The body of an outdoor natural gas fire stands on paving, shows a flat rim at least 80 mm wide around an opening of at least 900 mm, and is at most 480 mm high. Measured from the ground and the central axis, it carries an 864 mm burner plate on six bushes with heads 20 mm wide and 12 mm high and 10 mm shanks, seated at 280 mm height and 350 mm radius; the plate hangs 28 mm below those seats out to 289 mm radius, and plate, burner and rock weigh 290 N. A gas valve is clamped through 22 mm of wall by a 40 mm collar inside and a 54 mm flange outside, whose sleeve is 24.5 mm. The site pipe rises 100 mm off the axis. Pressing 800 N on the rim's edge mustn't tip the bowl, whose fittings without rock add about 18 kg. It needs 10,000 mm² of vents on each of two opposite sides and 10 mm under the base, and must drain rain; 300 a year.

Tipping sets the weight, so I use a 15 mm wall in A356 aluminium. Sand casting makes shell, well and feet in one piece, and its pattern is affordable for 300 a year. It is poured rim up over two cores, held through the top opening and the 300 mm base hole, which also passes the site pipe and drains rain.

Four feet on a 545 mm circle lift the base 13 mm, with 150 mm gaps for air. Six lugs, 40 mm wide, reach inward from the plate ring to the bushes. Even if three carry all 290 N, each sees 97 N × 56 mm on a 40 × 15 mm section, under 4 MPa. The well wall slopes, so it guides the plate to the middle.

At the valve, a 1 mm deep flat outside and a 50 mm pad inside give two parallel faces 22 mm apart, with a 25 mm hole. Each vent has 24 drilled holes of 25 mm, 11,800 mm², placed high because natural gas rises.

CAD program (FreeCAD, mm):

```python
"""Bowl."""

import math
import FreeCAD as App
import Part
from FreeCAD import Vector

BOWL_D, OPENING_D, HEIGHT, EDGE_R = 1219, 1016, 432, 1
BELLY_R, BASE_D, BASE_BLEND = 490, 610, 130
WALL, CORNER_R = 15, 5
WELL_DEPTH, WELL_D, RING_BORE = 152, 858, 813  # the sloping well centres the plate over its ring
RESTS, REST_R, REST_W, REST_HOLE = 6, 350, 40, 10.5  # lugs of the ring that carry the plate, however far aside it is put in
BASE_HOLE = 300  # lets the site pipe and air in, and rain out
FOOT_D, FOOT_W, FOOT_H, FOOT_GAP = 545, 15, 13, 150  # four curved feet at the edge of the flat base
FOOT_ROOT, DRAFT = 4, 3
VENT_D, VENT_ROWS, VENT_COLUMNS, VENT_PITCH = 25, (8, 12, 16), 8, 3.5
VALVE_TILT, VALVE_HOLE = 25, 25  # the valve sits square to the far wall, its ports level to clear the ring
SEAT_DEPTH, PAD_D, CLAMPED = 1, 50, 22  # a flat outside, and a pad inside that leaves spanner room at the valve
RING_Z = HEIGHT - WELL_DEPTH

# Centre of the belly's arc, which runs from the rim to the edge of the base
RUN, RISE = (BOWL_D - BASE_D) / 2, HEIGHT - FOOT_H
CHORD = math.hypot(RUN, RISE)
TO_CENTER = math.sqrt(BELLY_R**2 - (CHORD / 2) ** 2)
BELLY_X = (BOWL_D + BASE_D) / 4 - TO_CENTER * RISE / CHORD
BELLY_Z = (HEIGHT + FOOT_H) / 2 + TO_CENTER * RUN / CHORD

ORIGIN, X, Y, Z = Vector(0, 0, 0), Vector(1, 0, 0), Vector(0, 1, 0), Vector(0, 0, 1)


def on_wall(turn, tilt):
    """A place on the belly, turned from its far side, whose z points out and so many degrees down."""
    return (
        App.Placement(ORIGIN, App.Rotation(Z, turn))
        * App.Placement(Vector(0, BELLY_X, BELLY_Z), App.Rotation(X, -90 - tilt))
        * App.Placement(Vector(0, 0, BELLY_R), App.Rotation())
    )


def around(radius, z=0):
    """Places for the rests on a circle, each with x pointing out."""
    return [
        App.Placement(ORIGIN, App.Rotation(Z, k * 360 / RESTS)) * App.Placement(Vector(radius, 0, z), App.Rotation())
        for k in range(RESTS)
    ]


AT_VENTS = [on_wall(side + (k - (VENT_COLUMNS - 1) / 2) * VENT_PITCH, tilt) for side in (-90, 90) for tilt in VENT_ROWS for k in range(VENT_COLUMNS)]
AT_SEAT = on_wall(0, VALVE_TILT) * App.Placement(Vector(0, 0, -SEAT_DEPTH), App.Rotation())
AT_RESTS = around(REST_R, RING_Z)


def bend(center, radius, start, end):
    """An arc from one direction to another, the short way round."""
    start, end = Vector(start).normalize(), Vector(end).normalize()
    middle = (start + end).normalize()
    return Part.Arc(center + start * radius, center + middle * radius, center + end * radius).toShape()


def closed(edges):
    """A closed wire through the edges, with straight lines across the gaps."""
    path = []
    for edge, following in zip(edges, edges[1:] + edges[:1]):
        path.append(edge)
        start, end = edge.lastVertex().Point, following.firstVertex().Point
        if (end - start).Length > 1e-6:
            path.append(Part.LineSegment(start, end).toShape())
    return Part.Wire(path)


def drafted(outline, start, end):
    """A solid from one height to another that narrows by the draft."""
    inset = abs(end - start) * math.tan(math.radians(DRAFT))
    wires = [outline(0).translated(Vector(0, 0, start)), outline(inset).translated(Vector(0, 0, end))]
    return Part.makeLoft(wires, True, True)


def bowl_solid(inset, rim_r):
    """The bowl as if it were solid, with every face set in by the same amount."""
    base, ring, rim = FOOT_H + inset, RING_Z - inset, HEIGHT - inset
    slope = (OPENING_D - WELL_D) / 2 / WELL_DEPTH
    blend_r, corner_r = BASE_BLEND - inset, CORNER_R + inset

    def belly_x(z, depth):
        return BELLY_X + math.sqrt((BELLY_R - depth) ** 2 - (z - BELLY_Z) ** 2)

    def well_x(z, depth):
        return WELL_D / 2 + (z - RING_Z) * slope + depth * math.hypot(1, slope)

    # Centres of the arcs
    belly = Vector(BELLY_X, 0, BELLY_Z)
    blend = Vector(belly_x(base + blend_r, inset + blend_r), 0, base + blend_r)
    rim_outside = Vector(belly_x(rim - rim_r, inset + rim_r), 0, rim - rim_r)
    rim_inside = Vector(well_x(rim - rim_r, inset + rim_r), 0, rim - rim_r)
    corner = Vector(well_x(ring + corner_r, inset - corner_r), 0, ring + corner_r)
    into_wall = Vector(1, 0, -slope)

    section = closed([
        bend(blend, blend_r, -Z, blend - belly),
        bend(belly, BELLY_R - inset, blend - belly, rim_outside - belly),
        bend(rim_outside, rim_r, rim_outside - belly, Z),
        bend(rim_inside, rim_r, Z, -into_wall),
        bend(corner, corner_r, into_wall, -Z),
        Part.LineSegment(Vector(0, 0, ring), Vector(0, 0, base)).toShape(),
    ])
    return Part.Face(section).revolve(ORIGIN, Z, 360)


def foot_outline(inset):
    """One foot, with rounded corners."""
    corner_r = FOOT_W / 3
    outer_r, inner_r = FOOT_D / 2, FOOT_D / 2 - FOOT_W
    near = FOOT_GAP / 2 + corner_r
    outer = math.sqrt((outer_r - corner_r) ** 2 - near**2)
    inner = math.sqrt((inner_r + corner_r) ** 2 - near**2)
    outer_1, outer_2 = Vector(outer, near, 0), Vector(near, outer, 0)
    inner_1, inner_2 = Vector(inner, near, 0), Vector(near, inner, 0)
    return closed([
        bend(ORIGIN, outer_r - inset, outer_1, outer_2),
        bend(outer_2, corner_r - inset, outer_2, -X),
        bend(inner_2, corner_r - inset, -X, -inner_2),
        bend(ORIGIN, inner_r + inset, inner_2, inner_1),
        bend(inner_1, corner_r - inset, -inner_1, -Y),
        bend(outer_1, corner_r - inset, -Y, outer_1),
    ])


def bowl_form():
    """The shell, with the feet and the flat for the valve's flange."""
    foot = drafted(foot_outline, FOOT_H, 0)
    feet = [foot.rotated(ORIGIN, Z, k * 90) for k in range(4)]

    def at_foot_root(edge):
        center = edge.CenterOfMass
        return abs(center.z - FOOT_H) < 0.01 and math.hypot(center.x, center.y) > BASE_HOLE / 2

    form = bowl_solid(0, EDGE_R).cut(bowl_solid(WALL, CORNER_R))
    form = form.cut(Part.makeCylinder(BASE_HOLE / 2, RING_Z / 2))
    form = form.fuse(feet)
    form = form.makeFillet(FOOT_ROOT, [edge for edge in form.Edges if at_foot_root(edge)])
    return form.cut(Part.makeCylinder(PAD_D, WALL).transformed(AT_SEAT.toMatrix()))


def valve_pad():
    """Flares at 45 degrees into the wall."""
    height = CLAMPED - WALL / 2
    cone = Part.makeCone(PAD_D / 2, PAD_D / 2 + height, height)
    place = AT_SEAT * App.Placement(Vector(0, 0, -CLAMPED), App.Rotation())
    return cone.transformed(place.toMatrix())


def bore_outline(inset):
    """The ring's bore, less its lugs."""
    aside = REST_W / 2 + WALL
    out = math.sqrt((RING_BORE / 2 - WALL) ** 2 - aside**2)
    lug_r = REST_W / 2 + inset
    places = around(0)
    edges = []
    for place, following in zip(places, places[1:] + places[:1]):
        outward, side = place.multVec(X), place.multVec(Y)
        tip = outward * REST_R
        before, after = place.multVec(Vector(out, -aside, 0)), place.multVec(Vector(out, aside, 0))
        edges += [
            bend(before, WALL - inset, before, side),
            Part.Arc(tip - side * lug_r, tip - outward * lug_r, tip + side * lug_r).toShape(),
            bend(after, WALL - inset, -side, after),
            bend(ORIGIN, RING_BORE / 2 - inset, after, following.multVec(Vector(out, -aside, 0))),
        ]
    return closed(edges)


def ring_opening():
    """The ring's bore, less its lugs, from the ring's underside up."""
    return drafted(bore_outline, RING_Z - WALL, RING_Z)


def holes(places, diameter):
    """Drills that go in from each place, against its z."""
    drill = Part.makeCylinder(diameter / 2, 2 * WALL, Vector(0, 0, -2 * WALL))
    return [drill.transformed(place.toMatrix()) for place in places]


bowl = valve_pad().fuse(bowl_form()).cut(ring_opening())
for places, diameter in (([AT_SEAT], VALVE_HOLE), (AT_VENTS, VENT_D), (AT_RESTS, REST_HOLE)):
    bowl = bowl.cut(holes(places, diameter))

result = bowl
Part.show(result)
```
